Please design the end piece for the arms of a floating frame; each one passes a lifting cord's pull into its arm. Datum is the end face of the arm, a PVC pipe 18.0 mm outside and 13 mm inside. The cord hooks to a bought M4 eye bolt with a 16 mm shank and a 7 mm collar. The collar must seat 21 mm beyond the datum, and the eye's centre is 9 mm further out. In a snatch with two cords working, the pull is 56 N, directed back over the frame at 38° above the arm. Two of the four also lie in a foam float, in a slot 30 mm wide whose floor is 12 mm below the arm's axis. They need a step behind them that keeps the float from sliding outward. It lives in fresh or salt water and is never opened. Volume: 40 a year.

PVC bar, turned, lets me cement the cap to the pipe. It is 24 mm across, so it rests on the float's floor, and its mouth stands 3 mm proud of the pipe all round. That is the step the float catches on. The socket is 18.1 mm by 15 mm deep, with a 0.5 mm lead-in.

Beyond the pipe's end there is a 13 mm chamber 12 mm long, then a 9 mm end wall tapped M4. The bolt's shank passes the wall by 7 mm, which takes a 5 mm locknut inside. The nut has to go on before the cap is cemented.

The cord pulls inward and up, so it presses the collar home and bends the bolt: 34 N × 9 mm = 0.31 N m, or about 100 MPa at the thread's root. A stainless bolt takes that. The outer end is domed.

The model, in FreeCAD:

```python
"""Lower cap. z = 0 is its mouth and z points outward; the arm's end face, the brief's datum, lies at z = 15."""

from math import asin, cos, sin, sqrt
import FreeCAD as App
import Part
from FreeCAD import Vector

PIPE_D, PIPE_BORE = 18, 13
FITTING_D = 24
GLUE_GAP = 0.1
SOCKET_D = PIPE_D + GLUE_GAP
CAP_L, CAP_DOME = 36, 11.5
CAP_SOCKET, CAP_CHAMBER = 15, 27  # depths from the mouth of the pipe's socket and of the room for the locknut
LEAD_IN = 0.5
EYE_THREAD = 4
end_hole = EYE_THREAD

r, centre = FITTING_D / 2, CAP_L - CAP_DOME
tip = sqrt(r**2 - CAP_DOME**2)
half = asin(CAP_DOME / r) / 2
points = [(tip, CAP_L), (end_hole / 2, CAP_L), (end_hole / 2, CAP_CHAMBER), (PIPE_BORE / 2, CAP_CHAMBER), (PIPE_BORE / 2, CAP_SOCKET),
          (SOCKET_D / 2, CAP_SOCKET), (SOCKET_D / 2, LEAD_IN), (SOCKET_D / 2 + LEAD_IN, 0), (r, 0), (r, centre)]
outline = Part.makePolygon([Vector(x, 0, z) for x, z in points])
dome = Part.Arc(Vector(r, 0, centre), Vector(r * cos(half), 0, centre + r * sin(half)), Vector(tip, 0, CAP_L)).toShape()
profile = Part.Face(Part.Wire(outline.Edges + [dome]))
cap = profile.revolve(Vector(0, 0, 0), Vector(0, 0, 1), 360)

result = cap
Part.show(result)
```
